Anglers set the steering stiffness of a trolling motor with this hand knob. Turning it pushes a plastic wedge against the steering tube.

Requirements, measured along the screw's axis from the wedge's rear face:
- It presses on that face, which has a 6.5 mm hole for the screw.
- It screws into a fixed M6 nut that lies 17.8 to 23 mm beyond the face.
- The axis passes 24 mm to one side of the tube's axis. The barrel round the tube stands out 4.8 mm behind the face, so fingers need room behind the grip.
- Hand torque is about 2 Nm, with wet or gloved hands.
- Rain, sun and fresh water.
- 4,000 a year.

I mould the knob in glass-filled nylon over a standard stainless M6 × 50 bolt, whose hexagon head carries the torque without glue or a pin. The bolt stands out 24.2 mm, so it passes right through the nut with 1.2 mm to spare.

The stem is about 12.5 mm across at its end, and that end presses on the wedge round the hole. Stem and cone together put the rim 45.5 mm behind the wedge, which leaves the fingers room behind the barrel. The rim has six lobes and is about 53 mm across, so 2 Nm takes roughly 75 N at the edge, and a wet hand does not slip round it.

A solid head of that size would sink and cool slowly. I hollow it from the outer end and leave a wall of about 3 mm round the rim and 2.5 mm over the bolt's head. The cone's wall thins toward the hollow's floor, to about 1.8 mm between the lobes; 2 Nm shears it there by only about 1 MPa, so it is strong enough. The rim's edge is bevelled, and the mould parts along that bevel.

CAD program (CadQuery, mm):

```python
"""Steering knob."""

from math import cos, pi, radians, sin, tan
import cadquery as cq

LUG_BACK = 14.5
LUG_NUT = -8.5
STEERING_KNOB = (24.5, 21, 11, 24, 6.5)
STEERING_BOLT = 50
STEERING_HEAD = STEERING_BOLT - LUG_BACK + LUG_NUT - 1.2


def lobes(z, r, depth):
    points = []
    for a in range(15, 375, 5):
        radius = r * (1 + depth * cos(radians(6 * a)))
        points.append((radius * cos(radians(a)), radius * sin(radians(a))))
    return cq.Workplane("XY", origin=(0, 0, z)).spline(points, periodic=True, makeWire=True).val()


def lobed_loft(*rows):
    return cq.Workplane(obj=cq.Solid.makeLoft([lobes(*row) for row in rows], True))


def spun(points):
    """Revolves (radius, z) corners about the z axis."""
    return cq.Workplane("XZ").polyline(points).close().revolve(360, (0, 0, 0), (0, 1, 0))


def knob_hollow(wall):
    stem, cone, rim, r, stem_r = STEERING_KNOB
    return lobed_loft(
        (STEERING_HEAD + 3.5 + wall, stem_r + 7 - wall, 0.04),
        (stem + cone + 1, r - wall, 0.1),
        (stem + cone + rim + 1, r + 0.3 - wall, 0.1),
    )


def knob_bolt(length):
    """ISO 4017 M6."""
    head = cq.Workplane("XY").polygon(6, 10 / cos(pi / 6)).extrude(4)
    return head.union(cq.Workplane("XY").circle(6 / 2).extrude(-length))


def make_knob(stem, cone, rim, r, stem_r, bolt):
    top = stem + cone + rim
    knob = spun([(0, 0), (stem_r - stem * tan(radians(0.6)), 0), (stem_r, stem), (0, stem)])
    knob = knob.union(
        lobed_loft((stem, stem_r + 0.3, 0.01), (stem + cone, r, 0.1), (top, r + 0.3, 0.1))
    )
    knob = knob.cut(knob_hollow(3))
    knob = knob.cut(
        spun([(0, top), (0.8 * r, top), (1.15 * r, top - 0.5 * rim), (1.15 * r, top + 2), (0, top + 2)])
    )
    return knob.cut(bolt)  # moulded over the bolt's head


result = make_knob(*STEERING_KNOB, knob_bolt(STEERING_BOLT).translate((0, 0, STEERING_HEAD)))
```
